A pedestal that carries a tall panel is lowered between two welded side walls and bolted to them. It is made short on purpose, and this part fills the gap at each end. y = 0 is the pedestal's middle plane across its width, z is from the ground, in mm.

- Nominal gap: 3 at each end; it varies with the welded walls.
- The pedestal's leg is 10 thick, with M10 threads at y = ±60, z = 740. The screws come through 11 mm holes in the 6 mm wall.
- A ledge on the wall supports leg and filler at z = 715.
- Conveyor end plates stand at y = ±79, up to z = 770.
- From z = 832 to 870 the wall narrows from y = ±100 to ±58; it ends at z = 1,010. Nothing should show beside it.
- The screws must not bend the wall.
- It goes in from above before the screws; 40 a year.

If the gap stayed open, the screws would pull the 6 mm wall in. Washers round the screws would prevent that, but the panel's sideways push would reach the wall at two points. This shim fills the whole face between leg and wall.

A single thickness would suit only the nominal gap: at 3 mm it won't enter a narrower one, and in a wider one the screws bend the wall by the difference. So the same outline is cut in 0.5, 1, 2 and 3 mm sheet, one of each for every end. The gap is measured at each end, and filled with the thickest stack that goes in, which leaves the screws less than 0.5 mm to close. The nominal gap takes the 3 mm sheet alone.

Its outline keeps to the room there. It is 156 mm wide at the bottom, 1 mm clear of the end plates on each side, and narrows to 112 mm above z = 868, which hides it 2 mm behind the wall's edges. It stands on the ledge at z = 715 and ends level with the wall at 1,010.

The holes are 13.5 mm for M10 screws. The shim carries no thread and locates nothing, so it should never be what stops a screw from finding its hole.

Laser-cut galvanised sheet needs no paint, which would add to the thickness and creep under the screws' clamping force.

The part in build123d (millimetres):

```python
"""Middle leg shim, in four thicknesses. The brief's y is x here; the thickness runs from y = 0 toward -y. z is from the ground."""

import math
from build123d import *

CLEAR = {3: 3.2, 4: 4.5, 5: 5.5, 6: 6.6, 8: 9, 10: 11, 12: 13.5}
PLATE = 6
KNEE = 870
POST_TOP = 1010
MID_POST = 58
MID_BOLTS = [(-60, 740), (60, 740)]
PED_BOTTOM = 852
LEG_BOTTOM = 715
FIT = 3  # decks and pedestals go between the walls with this gap a side; shims, picked to suit, fill it
SHEETS = (0.5, 1, 2, FIT)  # stacked to match the measured gap in steps of 0.5
RAIL_X = 85  # the conveyors' end plates begin PLATE nearer the middle, at 79


def sin(degrees):
    return math.sin(math.radians(degrees))


def cos(degrees):
    return math.cos(math.radians(degrees))


def outline(corners):
    """A face through corners (u, v) or (u, v, radius)."""
    spots, edges, ends = [Vector(*c[:2]) for c in corners], [], []
    for k, (corner, p) in enumerate(zip(corners, spots)):
        if len(corner) < 3 or not corner[2]:
            ends.append((p, None, p))
            continue
        a, b = (spots[k - 1] - p).normalized(), (spots[(k + 1) % len(spots)] - p).normalized()
        half = a.get_angle(b) / 2
        reach = corner[2] * cos(half) / sin(half)
        ends.append((p + a * reach, p + (a + b).normalized() * corner[2] * (1 / sin(half) - 1), p + b * reach))
    for (start, middle, end), following in zip(ends, ends[1:] + ends[:1]):
        if middle is not None:
            edges.append(Edge.make_three_point_arc(start, middle, end))
        if (following[0] - end).length > 1e-6:
            edges.append(Edge.make_line(end, following[0]))
    return Face(Wire(edges))


def holes(d, points):
    """Round holes in the open sketch."""
    with Locations(*[tuple(p) for p in points]):
        Circle(d / 2, mode=Mode.SUBTRACT)


hole = CLEAR[12]

half = [(RAIL_X - PLATE - 1, LEG_BOTTOM), (RAIL_X - PLATE - 1, PED_BOTTOM - 4), (MID_POST - 2, KNEE - 2), (MID_POST - 2, POST_TOP, 3)]
shims = {}
for t in SHEETS:
    with BuildPart() as leg:
        with BuildSketch(Plane.XZ):
            add(outline(half + [(-x, *rest) for x, *rest in half[::-1]]))
            holes(hole, MID_BOLTS)
        extrude(amount=t)
    shims[t] = leg.part

result = shims[FIT]  # the nominal gap takes this one alone
```
